Background: the forearm of a robot turns about its own length. A motor pinion drives this wheel, which sits on the shaft of a 30:1 gear set. Distances are from the outer face of the shaft's bearing.

- Shaft: 12 mm, up to 19 mm out, then an M10x1 thread for a nut 5 mm thick. A 4 mm key lies from 9.5 to 17.5 mm.
- Bearing inner ring: 21 mm outside. The wheel is clamped against it.
- A retaining plate with a 32 mm hole surrounds the shaft. Four screw heads on it reach 8.5 mm out, and begin 20.5 mm from the axis.
- Pinion: module 1, 22 teeth, 34 mm centres, teeth from 7.5 to 19.5 mm.
- Housing: walls at least 26.5 mm from the axis, 26 mm deep.
- 9 N m peak at the wheel, 2400 rpm, grease.
- No gear grinder in the shop; 200 a year.

At 34 mm centres and module 1, the wheel has 68 - 22 = 46 teeth. Its 48 mm tip circle leaves 2.5 mm to the housing.

That circle also overlaps the four screw heads, so the teeth can't start at the bearing. A 20 mm hub lifts them to 9.5 mm, 1 mm clear of the heads. The hub passes through the plate's hole and bears on the inner ring alone. The teeth are 10 mm wide and end at 19.5 mm, level with the pinion. The shaft's 12 mm seat ends 0.5 mm short of that, so the nut clamps the wheel. The nut then ends at 24.5 mm, inside the housing.

The peak gives 9/0.023 = 390 N at the teeth, or about 100 MPa at the root. Case-hardened 16MnCr5 takes that and resists wear. The wheel is turned, hobbed and broached for the key; after hardening only the bore is ground. Each tooth is 0.06 mm thin, so that warp can't make the pair bind.

The part in FreeCAD (millimetres):

```python
"""J4 wheel."""

import math
import FreeCAD as App
import Part
from FreeCAD import Vector

Z = Vector(0, 0, 1)


def polar(r, angle):
    return Vector(r * math.cos(math.radians(angle)), r * math.sin(math.radians(angle)), 0)


KEY = (4, 1.8)  # DIN 6885 by shaft: width, depth in the hub
LEAD_IN = 0.5

# A keyed spur gear: hub on z = 0, teeth at the far end.
module = 1
teeth = 46
face = 10
length = 19.5
hub = 20
bore = 12
BACKLASH = 0.06  # of the module; there is no gear grinder, so it allows for the warp of case hardening


def turned():
    """A turned shape: its steps outside and inside, with a lead-in on each proud edge."""
    tip_r, hub_r, bore_r = module * (teeth + 2) / 2, hub / 2, bore / 2
    shoulder, c = length - face, 0.3
    points = [
        (hub_r - c, 0), (hub_r, c), (hub_r, shoulder),
        (tip_r - LEAD_IN, shoulder), (tip_r, shoulder + LEAD_IN),
        (tip_r, length - LEAD_IN), (tip_r - LEAD_IN, length),
        (bore_r + c, length), (bore_r, length - c), (bore_r, c), (bore_r + c, 0),
    ]
    profile = Part.Face(Part.makePolygon([Vector(r, 0, z) for r, z in points + points[:1]]))
    # the seam lies in a tooth gap and in the keyway
    profile = profile.rotated(Vector(0, 0, 0), Z, 180 / teeth)
    return profile.revolve(Vector(0, 0, 0), Z, 360)


def tooth_outline():
    """Involute teeth of 20 degrees as a hob leaves them, one tooth on +x."""
    m, pitch_r, angle = module, module * teeth / 2, math.radians(20)
    base_r, root_r, tip_r = pitch_r * math.cos(angle), pitch_r - 1.25 * m, pitch_r + m

    def half(r):
        roll = math.acos(min(base_r / r, 1))
        return math.degrees((math.pi / 2 - BACKLASH) / teeth + math.tan(angle) - angle - math.tan(roll) + roll)

    low, edges = root_r + 0.4 * m, []
    toe, step = half(low) + math.degrees(0.25 * m / root_r), 360 / teeth
    for k in range(teeth):
        a = k * step
        rise, fall = ([polar(r, a + side * half(r)) for r in (low, pitch_r, tip_r)] for side in (-1, 1))
        edges += [
            Part.makeLine(polar(root_r, a - toe), rise[0]),
            Part.Arc(*rise).toShape(),
            Part.makeLine(rise[2], fall[2]),
            Part.Arc(*fall[::-1]).toShape(),
            Part.makeLine(fall[0], polar(root_r, a + toe)),
            Part.makeLine(polar(root_r, a + toe), polar(root_r, a + step - toe)),
        ]
    return Part.Face(Part.Wire(edges))


def keyway():
    width, depth = KEY
    return Part.makeBox(bore / 2 + depth, width, length, Vector(0, -width / 2, 0))


blank = turned()
wheel = blank.common(tooth_outline().extrude(Z * length))
wheel = wheel.cut(keyway())

result = wheel
Part.show(result)
```
